Each brush of a pool cleaner is turned by the wheel beside it. Design the gear that links them; 240,000 are needed a year. Depths are along the brush axis, outward positive, from the side frame's inner face, in mm.
- Wheel: internal gear, 76 teeth, module 1.5, 20°, starting at depth 4.5; its axle is 39 from the brush axis. The wheel's web stands at depth 17.
- Brush core: hexagonal socket, 13.15 across flats at its mouth, depth -5.5, and 12.85 at its floor, depth -17.5, with a central pilot for a 3.9 mm screw (head 7.4). Round the pilot, the floor has a ring-shaped groove for a gate's stub, 0.6 deep and 2.4 wide at its bottom, on a radius of 4.2.
- A bearing sleeve with a hexagonal bore, 13.15 to 13.37 across flats, sits between, from -5.5 to 3.6, and must turn along.
- Torque up to 0.5 N m, 78 rpm, both ways; 2.8 N m for a moment if the brush jams.
- Runs wet, with sand, ungreased.

A centre distance of 39 mm with a 76-tooth ring gives 76 - 2 x 39 / 1.5 = 24 teeth. The teeth span depths 3.6 to 14.6, which laps the ring gear by 10.1 mm and stays 2.4 mm off the wheel's web. At 0.5 N m they carry 0.5 / 0.018 = 28 N; over 10.1 mm of shared face that is about 5 MPa, and 30 in a jam; acetal stands both, and runs wet. Each tooth is thinned by 0.15 mm for backlash.

A tapered hexagon, 13.2 mm across flats at the gear and 12.7 at its end, passes through the sleeve into the core. It drives both without a pin, and its taper is the mould's draft.

The screw goes down a central bore and clamps on a 2.5 mm floor at the hexagon's far end. A ring-shaped hollow behind the teeth leaves a rim of about 2.6 mm, so the gear shrinks evenly. The gate is on the hexagon's end, far from the teeth and 4.2 mm off the axis, where the groove in the socket's floor takes its stub; the stub must stay under 0.6 mm, or it holds the gear off its seat.

CAD program (CadQuery, mm):

```python
"""Brush pinion."""

import math
import cadquery as cq

WALL = 2.5
COVE = 1.2
DRAFT = 1
BIG_HOLE = 4.3
FRAME_X = 133
MODULE, PRESSURE_ANGLE, BACKLASH = 1.5, 20, 0.3
BRUSH_TEETH = 24
GEAR_FROM, GEAR_TO = 3.6, 14.6
BRUSH_HEX = 13
BRUSH_TO = 127.5
SOCKET_DEEP = 12


def cos(a):
    return math.cos(math.radians(a))


def tan(a):
    return math.tan(math.radians(a))


def level(z):
    return lambda edge: abs(edge.Center().z - z) < 0.05


def turned(profile):
    """A ring or disc about z from the corners (r, z) of its section."""
    return cq.Workplane("XZ").polyline(profile).close().revolve(360, (0, 0, 0), (0, 1, 0))


def gear_outline(teeth, z, grow=0.0, tip=1.0, root=1.25, thin=BACKLASH / 2):
    """Involute teeth, the first on +x; grow moves every flank outward, for draft."""
    pitch = MODULE * teeth / 2
    base, top, foot = pitch * cos(PRESSURE_ANGLE), pitch + tip * MODULE + grow, pitch - root * MODULE + grow

    def involute(r):
        a = math.acos(min(base / r, 1))
        return math.tan(a) - a

    def flank(r, k, side):
        half = (math.pi * MODULE / 2 - thin + 2 * grow / cos(PRESSURE_ANGLE)) / (2 * pitch) + involute(pitch) - involute(r)
        a = 2 * math.pi * k / teeth + side * half
        return r * math.cos(a), r * math.sin(a)

    outline = cq.Workplane("XY", origin=(0, 0, z)).moveTo(*flank(foot, 0, -1))
    for k in range(teeth):
        outline = (
            outline.threePointArc(flank(pitch, k, -1), flank(top, k, -1))
            .lineTo(*flank(top, k, 1))
            .threePointArc(flank(pitch, k, 1), flank(foot, k, 1))
            .lineTo(*flank(foot, k + 1, -1))
        )
    return outline.close().val()


def pinion(teeth):
    outlines = [gear_outline(teeth, GEAR_FROM, 0.05), gear_outline(teeth, GEAR_TO, -0.05)]
    return cq.Workplane(obj=cq.Solid.makeLoft(outlines, True))


shoulder = BRUSH_TO - FRAME_X
hex_end = shoulder - SOCKET_DEEP
socket_floor = hex_end + WALL

hexagon = (
    cq.Workplane("XY", origin=(0, 0, hex_end))
    .polygon(6, (BRUSH_HEX - 0.3) / cos(30))
    .workplane(offset=GEAR_FROM - hex_end)
    .polygon(6, (BRUSH_HEX + 0.22) / cos(30))
    .loft(ruled=True)
)
groove = turned([(7.4, GEAR_TO), (7.6, GEAR_FROM + WALL), (13.4, GEAR_FROM + WALL), (13.6, GEAR_TO)])
socket = turned([
    (0, GEAR_TO),
    (9.6 / 2, GEAR_TO),
    (9.6 / 2 - (GEAR_TO - socket_floor) * tan(DRAFT), socket_floor),
    (0, socket_floor),
])

gear = pinion(BRUSH_TEETH).union(hexagon).cut(groove)
gear = gear.edges().filter(level(GEAR_FROM + WALL)).fillet(COVE)
gear = gear.cut(socket)
gear = gear.edges().filter(level(socket_floor)).fillet(0.5)
gear = gear.cut(cq.Workplane("XY").circle(BIG_HOLE / 2).extrude(-30))

result = gear
```
